A four-pole servo rotor has two packs of sheets, each 16 mm long, one behind the other on a common shaft. To cancel cogging, the poles of the two packs must stand 15° apart. One sheet is wanted for both packs, 384,000 a year.

- Shaft: steel C45, seat 18.02, with two keyways 4 wide, floors at radius 8, at 90° and 270°. The same keyways run under both packs.
- Magnets: four arcs per pack, inner radius 13, each spanning 82°, glued on. They need locating round the rim while the glue cures.
- Torque: 3 N m at peak over all 64 sheets, at up to 3000 rpm.
- The sheet and the steel shaft inside it carry the magnets' flux from pole to pole.
- Balance matters, so nothing may be one-sided.

The trick is to put the poles 7.5° off the keys. A pack turned over then has them 7.5° to the other side, which makes the 15° with one stamping tool and one kind of sheet.

The sheet is M400-50A, 0.5 mm thick, with varnish that bonds the pack when baked. The rim has a radius of 12.95, which leaves 0.05 for glue under the magnets. Four pips, 1.6 wide and 1 high, stand in the gaps between them; the gaps are 1.8 mm, so each magnet drops in with a little play.

The bore is 18 on a seat of 18.02. That light press stresses the sheet to about 200 MPa at the bore, within its elastic range. Two opposite keys, 3.85 wide and 0.85 high, carry the torque without relying on the press, and they balance each other. Between bore and rim 3.95 mm of iron is left for the flux. That isn't enough alone: at about 1 T under the magnets, half a pole's 9.3 mm of arc would drive 9.3 / 3.95 = 2.4 T through it, and the sheet saturates at about 2 T. The shaft carries the rest, so it must stay of magnetic steel.

CAD program (CadQuery, mm):

```python
"""Rotor lamination. Its poles lie half of the skew off its keys; the rear pack goes on turned over."""

import cadquery as cq

SHEET = 0.5
POLES = 4
MAGNET_BORE = 26
GLUE_GAP = 0.05
SKEW = 15  # between the packs, half a period of the cogging, which leaves under 1% of the rated torque
PIP_W = 1.6
PIP_H = 1
CORE_BORE = 18
KEYS, KEY_W, KEY_DEPTH, KEY_PLAY = 2, 4, 1, 0.15  # opposite each other, so that they balance

rim = MAGNET_BORE / 2 - GLUE_GAP
ring = cq.Workplane("XY").circle(rim).circle(CORE_BORE / 2).extrude(SHEET)

# pips that space the magnets
pips = (
    cq.Workplane("XY")
    .polarArray(rim, 45 + SKEW / 2, 360, POLES)
    .rect(2 * PIP_H, PIP_W)
    .extrude(SHEET)
    .edges("|Z")
    .fillet(0.3)
)

keys = (
    cq.Workplane("XY")
    .polarArray(CORE_BORE / 2, 90, 360, KEYS)
    .rect(2 * (KEY_DEPTH - KEY_PLAY), KEY_W - KEY_PLAY)
    .extrude(SHEET)
    .edges("|Z")
    .fillet(0.3)
)

result = ring.union(pips).union(keys)
```
